Design the piece that joins a prosthetic shank tube to the adjustable ankle below it. Datum: the top of the ankle's dome, on the tube's axis.

- The dome has a 25 mm radius and a 36 mm rim. On it stands a pyramid 11 mm high and 19 mm across its corners, with faces undercut 14° and a 1 mm chamfer round its top.
- Four M8 × 14 set screws, 90° apart, must press on those faces 6 mm above the datum. The fitter tilts the joint up to 7° with them, at 15 N·m.
- The tube is aluminium, 30 mm outside with a 2 mm wall. It starts 24 mm above the datum and may be bored to 26.4 mm, with a 0.6 mm chamfer at the mouth.
- A knitted sock surrounds the part: at most 45 mm across at 6 mm above the datum, narrowing to 34 mm at 16 mm.
- Bending at push-off: 184 N·m, repeated at every step.
- Rain and sweat. Yearly need: 300.

The set screws need hard threads and the tube joint sees full bending, so the part is turned from stainless 420 and tempered to 34 HRC.

A spherical seat rides on the dome, under a 27 mm bore in which the pyramid tilts. The 42 mm outside leaves 7.5 mm of wall for the M8 threads. The screw holes slope 14°, square to the pyramid's faces, so tightening also pulls the seat onto the dome. Above them the outside narrows to 32.5 mm to pass the sock.

A 45 mm spigot, ground to 26.46 mm, presses into the bored tube with 0.06 mm of interference and retaining compound, which also seals the joint against sweat. At its root the bore is 21 mm: 184,000 / 1,097 mm³ = 168 MPa nominal, with a 0.8 mm fillet to ease the corner. The 0.6 mm chamfer in the tube's mouth is too small for that fillet: its inner edge meets the fillet 0.2 mm short of the shoulder, and pressed further it would bear on the corner that bends most. The chamfer must be cut to 1 mm, which clears the fillet and lets the tube seat. The bore widens to 24.4 mm at the tip, so the spigot grows more flexible and hands its load to the tube gradually. At that thin tip the press alone grips with about 13 MPa, and push-off relieves as much: 6 × 184,000 / (45² × π × 13.2) = 13 MPa. So it is the compound that must keep the joint from working under each step, and a cyclic test to ISO 10328 has still to show that it does.

The part in CadQuery (millimetres):

```python
"""Ankle receiver."""

import math
import cadquery as cq

ANKLE_Z = 101  # top of the ankle dome above the floor, as PYLON_Z is the tube's lower end; the part itself has z = 0 at the top of the dome
PYLON_Z = 125
DOME_R = 25
DOME_LAND = 22
PYRAMID_NECK = 12.5
PYRAMID_SLOPE = 14
RECEIVER_BORE = 27
RECEIVER_SEAT = 32
RECEIVER_D = 42
GRIP_Z = 6
GRIP_L = 14
RECEIVER_COLLAR = 32.5  # of the ankle receiver, between sock and pylon
RECEIVER_SHOULDER, RECEIVER_ROOF, RECEIVER_BLEND = (8, 12.5), (16, 23), 3  # its outside and its bore narrow between these heights
SPIGOT_D, SPIGOT_L, SPIGOT_PRESS, SPIGOT_BORES, SPIGOT_FILLET = 26.4, 45, 0.06, (21, 24.4), 0.8  # pressed into the bored pylon; the wall thins from root to tip
DOME_DROP = math.sqrt(DOME_R**2 - (DOME_LAND / 2) ** 2)


def rims(part, *circles):
    """The edges given as (diameter, z)."""
    return part.edges("%CIRCLE").filter(
        lambda e: any(abs(e.radius() - d / 2) < 0.005 and abs(e.Center().z - z) < 0.005 for d, z in circles)
    )


def receiver_mouth():
    return math.sqrt(DOME_R**2 - (RECEIVER_SEAT / 2) ** 2) - DOME_DROP


def receiver_seat():
    """The hollow that rides on the dome."""
    return cq.Workplane("XY", origin=(0, 0, -DOME_DROP)).sphere(DOME_R)


def ankle_receiver_blank():
    shoulder, spigot, (root, tip) = PYLON_Z - ANKLE_Z, SPIGOT_D + SPIGOT_PRESS, SPIGOT_BORES
    outside = [(RECEIVER_D, receiver_mouth()), (RECEIVER_D, RECEIVER_SHOULDER[0]), (RECEIVER_COLLAR, RECEIVER_SHOULDER[1]), (RECEIVER_COLLAR, shoulder), (spigot, shoulder), (spigot, shoulder + SPIGOT_L)]
    inside = [(tip, shoulder + SPIGOT_L), (root, shoulder + SPIGOT_FILLET), (root, RECEIVER_ROOF[1]), (RECEIVER_BORE, RECEIVER_ROOF[0]), (RECEIVER_BORE, receiver_mouth())]
    part = (
        cq.Workplane("XZ")
        .polyline([(d / 2, z) for d, z in outside + inside])
        .close()
        .revolve(360, (0, 0, 0), (0, 1, 0))
        .cut(receiver_seat())
    )
    part = rims(part, (spigot, shoulder)).fillet(SPIGOT_FILLET)
    part = rims(part, (RECEIVER_COLLAR, RECEIVER_SHOULDER[1])).fillet(RECEIVER_BLEND)
    return rims(part, (spigot, shoulder + SPIGOT_L), (RECEIVER_COLLAR, shoulder), (RECEIVER_D, receiver_mouth())).chamfer(0.5)


slope = math.radians(PYRAMID_SLOPE)
grip = (
    cq.Workplane(
        cq.Plane(
            origin=(PYRAMID_NECK / 2 + GRIP_Z * math.tan(slope), 0, GRIP_Z),
            xDir=(0, 1, 0),
            normal=(math.cos(slope), 0, -math.sin(slope)),
        )
    )
    .circle(8 / 2)
    .extrude(2 * GRIP_L)
)

result = ankle_receiver_blank()
for a in (0, 90, 180, 270):
    result = result.cut(grip.rotate((0, 0, 0), (0, 0, 1), a))
```
